Workpieces and fixtures are clamped on this 170 mm plate of a tilting rotary table, under flood coolant, with 7 kN of drilling thrust and 250 N m of cutting torque. On top it needs four 12 H7 T-slots for DIN 508 nuts, a 40 H7 centre bore and four M4 threads on a 52 mm circle for a bore cover; top face and bore must run true within 0.02 mm. The spindle's face lies 24 mm below the top and is 110 mm across, with a 49.994 mm spigot 6 mm high, eight M8 threads and a 6 mm dowel, all on a 72 mm circle. A fixed seal collar, 111 to 123 mm in diameter, rises 2.5 mm above that face, and operators read the angle at the rim, against a pointer 10 mm wide that stands 1 mm off it and rises 5 mm above the face. The plate is exchanged when damaged; 150 a year plus spares.

Hard use and a run-out of 0.02 mm call for a hardened plate that is ground afterwards. It is turned, drilled, slotted and graduated soft from 42CrMo4; then faces, bore, register and slot flanks are ground.

The 24 mm divide into 9 mm of slot neck, 8 mm for the nut and 7 mm of floor. An annular groove 3 mm deep in the underside lets the seal collar rise into the plate as a labyrinth, and still leaves 4 mm under the slots. The slots stop short of the centre, which keeps metal around the eight screws.

The register has only 0.006 mm of play on the spigot, so a new plate runs true without clocking; the dowel sets only its angle. M8 heads are sunk 9.5 mm, clear of any fixture. Grooves at 100 and 136 mm diameter help to centre work by eye, and 72 notches around the lower rim mark every 5°. They are 7 mm long, so that 2 mm of the one in use show above the pointer; at 4 mm they would end 1 mm below its top, and it would hide the one it points at. Notches alone are all alike and tell no angle, so the rim has figures 3 mm high above them at 30, 60, 120, 150, 210, 240, 300 and 330°; the slots mark the quarters, with zero between 330 and 30. The figures rise clockwise, seen from above, so that the reading grows as the table turns anticlockwise.

The model, in build123d:

```python
"""Faceplate. It lies as in the table: z counts from the underside of the cradle that carries it, so the spindle's face is at z = 143 and the plate's top at z = 167."""

import math
from typing import NamedTuple
from build123d import *

UP = (0, 0, 1)
DOWN = (0, 0, -1)
PIPE_D = 9.728
PITCH = {3: 0.5, 4: 0.7, 5: 0.8, 6: 1, 8: 1.25, 10: 1.5, 12: 1.75, 16: 2, PIPE_D: 0.907}
TAP_DRILL = {3: 2.5, 4: 3.3, 5: 4.2, 6: 5, 8: 6.8, 10: 8.5, 12: 10.2, 16: 14, PIPE_D: 8.8}
CLEARANCE = {3: 3.4, 4: 4.5, 5: 5.5, 6: 6.6, 8: 9, 10: 11, 12: 13.5, 16: 17.5}
COUNTERBORE = {3: 6.5, 5: 9.5, 6: 11, 8: 14.5, 10: 17.5, 12: 20}
DRILL_POINT = 140
PILOT = 0.02  # added to the radius of the dowel's hole
LEAD = 0.5  # lead-in chamfer


class Holes(NamedTuple):
    """Like holes: their mouths, the way out of the metal, and their sizes."""
    mouths: list
    way: tuple
    d: float
    depth: float
    through: bool = False
    thread: int = 0
    thread_depth: float = 0
    sink_d: float = 0
    sink: float = 0
    cone: bool = False
    ream: bool = False
    flat: bool = False
    point: float = DRILL_POINT


def tapped(mouths, way, size, deep, through=False):
    return Holes(mouths, way, TAP_DRILL[size], deep if through else deep + 2 * PITCH[size], through, size, deep)


def bolted(mouths, way, size, thick, sink=0):
    return Holes(mouths, way, CLEARANCE[size], thick, True, sink_d=COUNTERBORE[size] if sink else 0, sink=sink)


def reamed(mouths, way, d, deep, through=False):
    return Holes(mouths, way, d, deep, through, ream=True)


def every(step, first=0):
    return [first + step * k for k in range(round(360 / step))]


def polar(r, angle):
    return r * math.cos(math.radians(angle)), r * math.sin(math.radians(angle))


def bolt_circle(r, z, angles):
    return [(*polar(r, a), z) for a in angles]


AXIS_Z = 260  # the table's tilt axis, level with the plate's top, above the foot of the table
CRADLE_LOW = 93
BORE_R = 20
ROTARY_LAND = 55
PLATE_R, PLATE_T, PLATE_TOP, PLATE_BOLT_R, PLATE_SPIGOT, PLATE_SPIGOT_L = 85, 24, AXIS_Z - CRADLE_LOW, 36, 25, 6
PLATE_LOW = PLATE_TOP - PLATE_T
PLATE_BOLTS, PLATE_DOWEL = bolt_circle(PLATE_BOLT_R, PLATE_LOW, every(45, 22.5)), bolt_circle(PLATE_BOLT_R, PLATE_LOW, [45])
LABYRINTH_W = 7
LABYRINTH_DEEP = 3
SLOT_W, SLOT_NECK, TEE_W, TEE_H, SLOT_END = 12, 9, 20, 8, 46
RING_MARKS, RING_MARK_DEEP = (50, 68), 0.4
TICK_STEP, TICK_D, TICK_DEEP, TICK_L = 5, 1.5, 0.4, 7  # the pointer hides the lowest 5 mm of the notch behind it
POINTER_ANGLE = -90  # where the pointer stands; the plate's zero is there when the table is at zero
FIGURES = [a for a in every(30) if a % 90]  # degrees; the slots mark the quarters
FIGURE_H, FIGURE_LINE, FIGURE_PITCH = 3, 0.4, 2.4  # height, width of a stroke, from digit to digit
FIGURE_Z = PLATE_LOW + TICK_L + 1 + FIGURE_H / 2  # the figures' middle, 1 mm clear of the notches
# The engraving cutter's path through each digit, in steps of half its height
DIGITS = {"0": [(0, 0), (0, 2), (1, 2), (1, 0), (0, 0)], "1": [(0.5, 0), (0.5, 2)], "2": [(0, 2), (1, 2), (1, 1), (0, 1), (0, 0), (1, 0)],
          "3": [(0, 2), (1, 2), (1, 1), (0, 1), (1, 1), (1, 0), (0, 0)], "4": [(0, 2), (0, 1), (1, 1), (1, 2), (1, 0)],
          "5": [(1, 2), (0, 2), (0, 1), (1, 1), (1, 0), (0, 0)], "6": [(1, 2), (0, 2), (0, 0), (1, 0), (1, 1), (0, 1)]}
INSERT_BOLT_R = 26
FACEPLATE = [(BORE_R, PLATE_TOP, LEAD), (PLATE_R, PLATE_TOP, LEAD), (PLATE_R, PLATE_LOW, 0.3), (PLATE_SPIGOT, PLATE_LOW, LEAD),
             (PLATE_SPIGOT, PLATE_LOW + PLATE_SPIGOT_L + 0.5), (BORE_R, PLATE_LOW + PLATE_SPIGOT_L + 0.5, LEAD)]
FACEPLATE_BOLTS = bolted([(x, y, PLATE_TOP) for x, y, _ in PLATE_BOLTS], UP, 8, PLATE_T, sink=9.5)
FACEPLATE_HOLES = [FACEPLATE_BOLTS, tapped(bolt_circle(INSERT_BOLT_R, PLATE_TOP, every(90)), UP, 4, 8), reamed(PLATE_DOWEL, DOWN, 6 + 2 * PILOT, 10)]


def chamfered(corners):
    """A turned outline of (r, z) or (r, z, chamfer) corners, with its chamfers drawn in."""
    points = []
    for before, here, after in zip(corners[-1:] + corners[:-1], corners, corners[1:] + corners[:1]):
        if len(here) == 2:
            points.append(here)
            continue
        for other in (before, after):
            step = here[2] / math.dist(here[:2], other[:2])
            points.append((here[0] + (other[0] - here[0]) * step, here[1] + (other[1] - here[1]) * step))
    return points


def half_section(corners, grooves=()):
    """The sketch of a turned piece; a groove is (root radius, z from, z to)."""
    with BuildSketch(Plane.XZ) as section:
        Polygon(*chamfered(corners), align=None)
        for root, z0, z1 in grooves:
            with Locations((root, z0)):
                Rectangle(3, z1 - z0, align=(Align.MIN, Align.MIN), mode=Mode.SUBTRACT)
    return section.sketch


def hole_section(h):
    r = h.d / 2
    if h.thread:
        mouth = [(h.thread / 2, 0), (h.thread / 2, -h.thread_depth)] + [(r, -h.thread_depth)] * (h.depth > h.thread_depth)
    elif h.cone:
        mouth = [(h.sink_d / 2, 0), (r, r - h.sink_d / 2)]
    elif h.sink:
        mouth = [(h.sink_d / 2, 0), (h.sink_d / 2, -h.sink), (r, -h.sink)]
    else:
        mouth = [(r + 0.3, 0), (r, -0.3)] if h.ream else [(r, 0)]
    point = 0 if h.through or h.flat else r / math.tan(math.radians(h.point / 2))
    return half_section([(0, 0), *mouth, *[(r, -h.depth)] * (h.depth > h.thread_depth), (0, -h.depth - point)])


def seats(holes, lift=0):
    """Where the heads of the screws in these holes bear."""
    return [Location(Plane(Vector(p) + Vector(holes.way) * (lift - holes.sink), z_dir=holes.way)) for p in holes.mouths]


def drill(*groups):
    for holes in groups:
        cutter = revolve(hole_section(holes), Axis.Z, mode=Mode.PRIVATE)
        with Locations(*seats(holes, holes.sink)):
            add(cutter, mode=Mode.SUBTRACT)


def annulus(r0, r1, holes=(), d=0):
    with BuildSketch() as outline:
        Circle(r1)
        Circle(r0, mode=Mode.SUBTRACT)
        if holes:
            with Locations(*[p[:2] for p in holes]):
                Circle(d / 2, mode=Mode.SUBTRACT)
    return outline.sketch


def strokes(number):
    """The strokes of a figure on the rim, from its middle: x, y, width and height."""
    step, text, found = (FIGURE_H - FIGURE_LINE) / 2, str(number), []
    for k, digit in enumerate(text):
        middle = (k - (len(text) - 1) / 2) * FIGURE_PITCH
        for (x0, y0), (x1, y1) in zip(DIGITS[digit], DIGITS[digit][1:]):
            found.append((middle + ((x0 + x1) / 2 - 0.5) * step, ((y0 + y1) / 2 - 1) * step,
                          abs(x1 - x0) * step + FIGURE_LINE, abs(y1 - y0) * step + FIGURE_LINE))
    return found


with BuildPart() as plate:
    revolve(half_section(FACEPLATE), Axis.Z)
    for width, top, deep in ((SLOT_W, PLATE_TOP, SLOT_NECK), (TEE_W, PLATE_TOP - SLOT_NECK, TEE_H)):
        with BuildSketch(Plane.XY.offset(top)):
            with PolarLocations(PLATE_R, 4):
                SlotCenterToCenter(2 * (PLATE_R - SLOT_END), width)
        extrude(amount=-deep, mode=Mode.SUBTRACT)
    extrude(Plane.XY.offset(PLATE_LOW) * annulus(ROTARY_LAND, ROTARY_LAND + LABYRINTH_W), amount=LABYRINTH_DEEP, mode=Mode.SUBTRACT)
    for r in RING_MARKS:
        revolve(half_section([(r - RING_MARK_DEEP, PLATE_TOP), (r, PLATE_TOP - RING_MARK_DEEP), (r + RING_MARK_DEEP, PLATE_TOP)]), Axis.Z, mode=Mode.SUBTRACT)
    with BuildSketch(Plane.XY.offset(PLATE_LOW)):
        with PolarLocations(PLATE_R - TICK_DEEP + TICK_D / 2, 360 // TICK_STEP):
            Circle(TICK_D / 2)
    extrude(amount=TICK_L, mode=Mode.SUBTRACT)
    for number in FIGURES:
        angle = POINTER_ANGLE - number  # clockwise, so that the reading grows as the table turns anticlockwise
        with BuildSketch(Plane((*polar(PLATE_R - TICK_DEEP, angle), FIGURE_Z), x_dir=(*polar(1, angle + 90), 0), z_dir=(*polar(1, angle), 0))):
            for x, y, wide, high in strokes(number):
                with Locations((x, y)):
                    Rectangle(wide, high)
        extrude(amount=1, mode=Mode.SUBTRACT)
    drill(*FACEPLATE_HOLES)

result = plate.part
```
